This part walls off a compressor's electrical bay, at its back and right, from the hot, oily drive. We build 600 a year.

Millimetres: X from the left wall's outside, Y back from the posts' front, Z up from the deck.
- Outer faces: X 338 and Y 220. A lid closes the top at Z 772.
- Deck threads, M8: X/Y 98/200, 258/200, 318/50, reached from the front.
- Left wall, 1.5 thick: M6 screws enter at Y 237, Z 380 and 720.
- Back: 9 kg inverter, 190 deep, four M5 on 180 × 314 around X 158, Z 280; cable passages Ø40 at X 78, Z 520 and Ø32 at X 308, Z 515.
- Side: 3 kg oil filter head, M8 at Y 55 and 165, Z 458; seven M12 glands at Y 23, Z 538 to 700.
- Also on the back: M5 for the device rail (X 15 and 315, Z 640), the earth bar (X 20, Z 380 and 530) and two wiring ducts (X 197.5 and 282.5, Z 550 and 730); Ø6.4 for cable-tie mounts (X 148, Z 554; X 38, Z 50, 180 and 310).
- Also on the side: M5 for the terminal rail (Y 77, Z 500 and 740) and a wiring duct (Y 140, Z 505 and 715); M4 for cable clips, outside at Y 32, Z 105, 245 and 385, inside at Y 35, Z 95, 225, 355 and 485.
- Front: two foam strips bear on Y 0, from X 293 to 328.
- The drive shakes behind it: from Y 245 right of X 190, and from Y 306 between X 63 and 190.

Two walls, a door post and all the fixings can come from one sheet, so I fold 2 mm DC01 round three upright bends. The upright corner between side and back then has no seam for oil mist to pass. The laser cuts the more than forty holes in the same run as the outline.

The front flange is 45 mm wide: the foam strips take 35 mm and the bend 4 mm. The rear flange lies on the left wall and holds clinch nuts, because no spanner reaches behind it.

Two 35 mm feet turn into the bay, where their bolts can be reached through the door. They stop short of the corner, where they would overlap.

Where there is no foot, the sheet ends 6 mm above the deck. That alone would leave slots for oil and mist: 45 mm long at both ends of the back, 45 mm and 10 mm at the ends of the side, and under the front flange. So I close them all, 190 mm in length, with a bead of oil-resistant sealant at least 8 mm high, which fills the slot and laps 2 mm up the sheet. It is a step of the assembly: once the part is bolted down, the bead is laid from inside the bay, through the door, so that the front stays flat for the foam strips. Whoever takes the part out must cut the bead, and lay a new one afterwards.

The inverter's weight acts about 95 mm in front of the back. Over 314 mm of screw spacing that is 88 N × 95 / 314 = 27 N of pull at the upper screws, which is little for M5 clinch nuts in 2 mm sheet.

The part in OpenSCAD (millimetres):

```openscad
// Partition. Back plate and side of the electrical bay.
// The origin lies on the deck, at X 158, Y 320 of the brief.

$fn = 96;
eps = 0.01;

CLEAR_8 = 9;  // ISO 273 clearance hole
CLINCH_4 = 5.4;  // self-clinching nuts: shank
CLINCH_5 = 6.4;
CLINCH_6 = 8.7;
SHEET = 1.5;
CAB_LEFT = -158;
FRAME_Y = -320;
POST_W = 45;
LIP = 35;
BAY_X = 180;  // electrical bay
BAY_Y = -100;
BAY_H = 772;
BAY_T = 2;
INVERTER_HOLES = [180, 314];
INVERTER_Z = 280;
DIN_X = 7;  // EN 60715 rail 35 x 7.5
DIN_Z = 640;
DIN_L = 320;
SUPPLY_X = -80;  // cable entries
SUPPLY_Z = 520;
MOTOR_CABLE_X = 150;
MOTOR_CABLE_Z = 515;
GLAND_D = 32;  // for the motor cable, 4 x 16 mm2 screened
FIELD_GLAND_D = 12;
FIELD_Y = -297;  // one gland for each cable to the machine, beside its terminals
FIELD_TOP = 700;
FIELD_PITCH = 27;
EARTH_BAR_X = -138;
EARTH_BAR_Z = 455;
EARTH_WAYS = 9;
EARTH_PITCH = 15;
DUCT_L = 125;
DUCT_X = 82;
DUCT_ZS = [730, 550];
SIDE_DUCT_L = 250;  // wiring duct beside the terminal strips
SIDE_DUCT_Y = -180;
SIDE_DUCT_Z = 610;
DUCT_SCREW_INSET = 20;
STRIP_Y = -243;  // rail of the terminal strips, on the side of the bay
STRIP_Z = 620;
STRIP_RAIL_L = 260;
TIE_HOLE = 6.4;
CLIP_EYE_X = 12;
OIL_HEAD_Y = -210;
OIL_HEAD_Z = 440;

// Places in the floor flanges, [x, y]
BAY_BOLTS = [[-60, BAY_Y - 20], [100, BAY_Y - 20], [BAY_X - 20, -270]];

// Places in the left flange, [y, z]
BAY_SCREWS = [for (z = [380, 720]) [BAY_Y + 17, z]];

// Places in the back plate, [x, z]
INVERTER_SCREWS = [for (sx = [-1, 1], sz = [-1, 1])
    [sx * INVERTER_HOLES[0] / 2, INVERTER_Z + sz * INVERTER_HOLES[1] / 2]];
EARTH_BAR_SCREWS = [for (side = [-1, 1])
    [EARTH_BAR_X, EARTH_BAR_Z + side * EARTH_PITCH * (EARTH_WAYS + 1) / 2]];
DIN_SCREWS = [for (side = [-1, 1]) [DIN_X + side * (DIN_L / 2 - 10), DIN_Z]];
DUCT_SCREWS = [for (z = DUCT_ZS, side = [-1, 1])
    [DUCT_X + side * (DUCT_L / 2 - DUCT_SCREW_INSET), z]];
PLATE_MOUNTS = [[-10, DUCT_ZS[1] + 4], for (z = [310, 180, 50]) [-120, z]];

// Places in the side, [y, z]
OIL_HEAD_BOLTS = [for (y = [-55, 55]) [OIL_HEAD_Y + y, OIL_HEAD_Z + 18]];
STRIP_SCREWS = [for (side = [-1, 1]) [STRIP_Y, STRIP_Z + side * (STRIP_RAIL_L / 2 - 10)]];
SIDE_DUCT_SCREWS = [for (side = [-1, 1])
    [SIDE_DUCT_Y, SIDE_DUCT_Z + side * (SIDE_DUCT_L / 2 - DUCT_SCREW_INSET)]];
BAY_CLIPS = [for (z = [385, 245, 105]) [-288, z]];
BAY_LEAD_CLIPS = [for (z = [485:-130:1]) [FIELD_Y + CLIP_EYE_X, z]];
FIELD_GLANDS = [for (k = [0:6]) [FIELD_Y, FIELD_TOP - k * FIELD_PITCH]];

// Unit vector to the left of the way from p to q
function left_of(p, q) = let (d = (q - p) / norm(q - p)) [-d[1], d[0]];

// Face of a sheet with square bends, at depth u to the left of path
function face(path, t, u) =
    let (last = len(path) - 1)
    [
        path[0] + u * left_of(path[0], path[1]),
        for (i = [1:last - 1])
            let (
                a = left_of(path[i - 1], path[i]),
                b = left_of(path[i], path[i + 1]),
                c = cross(a, b) > 0 ? 2 * t : -t
            )
            for (w = [0:3.75:90])
                path[i] + (a + b) * c - (a * cos(w) + b * sin(w)) * (c - u),
        path[last] + u * left_of(path[last - 1], path[last])
    ];

// Bent sheet: path is one of its faces, the metal lies to its left, the inside radius is t.
module fold(path, t, width) {
    near = face(path, t, 0);
    far = face(path, t, t);
    linear_extrude(width)
        polygon(concat(near, [for (i = [len(far) - 1:-1:0]) far[i]]));
}

module fold_x(path, t, x0, x1) {
    translate([x0, 0, 0]) rotate([90, 0, 90]) fold(path, t, x1 - x0);
}

module fold_y(path, t, y0, y1) {
    translate([0, y1, 0]) rotate([90, 0, 0]) fold(path, t, y1 - y0);
}

module drill_floor(places, d) {
    for (p = places)
        translate([p[0], p[1], -eps])
            cylinder(d = d, h = BAY_T + 2 * eps);
}

module drill_back(places, d) {
    for (p = places)
        translate([p[0], BAY_Y + eps, p[1]]) rotate([90, 0, 0])
            cylinder(d = d, h = BAY_T + 2 * eps);
}

module drill_side(places, d, x = BAY_X - BAY_T) {
    for (p = places)
        translate([x - eps, p[0], p[1]]) rotate([0, 90, 0])
            cylinder(d = d, h = BAY_T + 2 * eps);
}

left = CAB_LEFT + SHEET;

difference() {
    union() {
        translate([0, 0, 6])  // sealant closes the slots under it, once the feet are bolted down
            fold([[BAY_X - POST_W, FRAME_Y], [BAY_X, FRAME_Y], [BAY_X, BAY_Y],
                  [left + BAY_T, BAY_Y], [left + BAY_T, BAY_Y + 30]], BAY_T, BAY_H - 6);
        fold_x([[BAY_Y - LIP, 0], [BAY_Y, 0], [BAY_Y, 10]], BAY_T, left + 45, BAY_X - 45);
        fold_y([[BAY_X - LIP, 0], [BAY_X, 0], [BAY_X, 10]], BAY_T, FRAME_Y + 10, BAY_Y - 45);
    }
    drill_floor(BAY_BOLTS, CLEAR_8);
    drill_side(OIL_HEAD_BOLTS, CLEAR_8);
    drill_side(BAY_SCREWS, CLINCH_6, left);
    drill_back(concat(INVERTER_SCREWS, EARTH_BAR_SCREWS, DIN_SCREWS, DUCT_SCREWS), CLINCH_5);
    drill_side(concat(STRIP_SCREWS, SIDE_DUCT_SCREWS), CLINCH_5);
    drill_side(concat(BAY_CLIPS, BAY_LEAD_CLIPS), CLINCH_4);
    drill_back([[SUPPLY_X, SUPPLY_Z]], 40);
    drill_back([[MOTOR_CABLE_X, MOTOR_CABLE_Z]], GLAND_D + 0.5);
    drill_side(FIELD_GLANDS, FIELD_GLAND_D + 0.5);
    drill_back(PLATE_MOUNTS, TIE_HOLE);
}
```
